- One side wall of a welded steel column that carries a machine for turning sheet parts over.
- Datum: the wall's lower front corner. The column is 535 mm deep.
- Floor plate: 9.5 mm thick, meets the inner face along the bottom edge.
- Front and back plates: 9.5 mm thick, meet the inner face along its upright edges, flush with them.
- Top plate: rests on the upper edge, 1,109 mm above the datum.
- Nothing is mounted on this wall, and it needs no opening.
- Load: about 1.5 kN of machinery on the top, shared with the opposite wall, and a turning moment of up to 132 N·m that reverses each cycle.
- Visible from the aisle; welded, ground and painted.
- 60 a year.

The brief asks for a closed wall with welds on all four edges and little load. Half of 1.5 kN over 535 × 6.35 mm is 0.2 MPa. The 132 N·m, taken between walls about 490 mm apart, adds only 270 N along each. Strength therefore doesn't set the thickness.

I choose 6.35 mm S235. With no threads to hold, the wall can be thinner than the 9.5 mm plates beside it, yet it is thick enough to weld and grind flush. Thin sheet would show every weld as a ripple.

The piece is a plain rectangle, 535 by 1,109.1 mm, laser-cut and left without holes. It runs the full depth and covers the edges of the front and back plates, so the upright seams lie on those faces and only the top seam shows on this side.

The model, in build123d:

```python
"""Column left.

The origin is the middle of the lower edge, on the inner face. X runs to the front, Y up and Z outward,
so the brief's datum, the lower front corner, lies at X = 267.5.
"""

from build123d import *

T6 = 6.35
T16 = 15.88


def pair(spacing, middle=0):
    return (middle - spacing / 2, middle + spacing / 2)


CAB_LOW = 85
COL_D = 535
COL_TOP = 1210
COL_WALL_H = COL_TOP - T16 - CAB_LOW


def panel(x0, x1, y0, y1, radius=0, mode=Mode.ADD):
    """Adds a rectangle to the sketch, by its limits."""
    with Locations(((x0 + x1) / 2, (y0 + y1) / 2)):
        if radius:
            RectangleRounded(x1 - x0, y1 - y0, radius, mode=mode)
        else:
            Rectangle(x1 - x0, y1 - y0, mode=mode)


with BuildPart() as plate:
    with BuildSketch():
        panel(*pair(COL_D), 0, COL_WALL_H)
    extrude(amount=T6)

result = plate.part
```
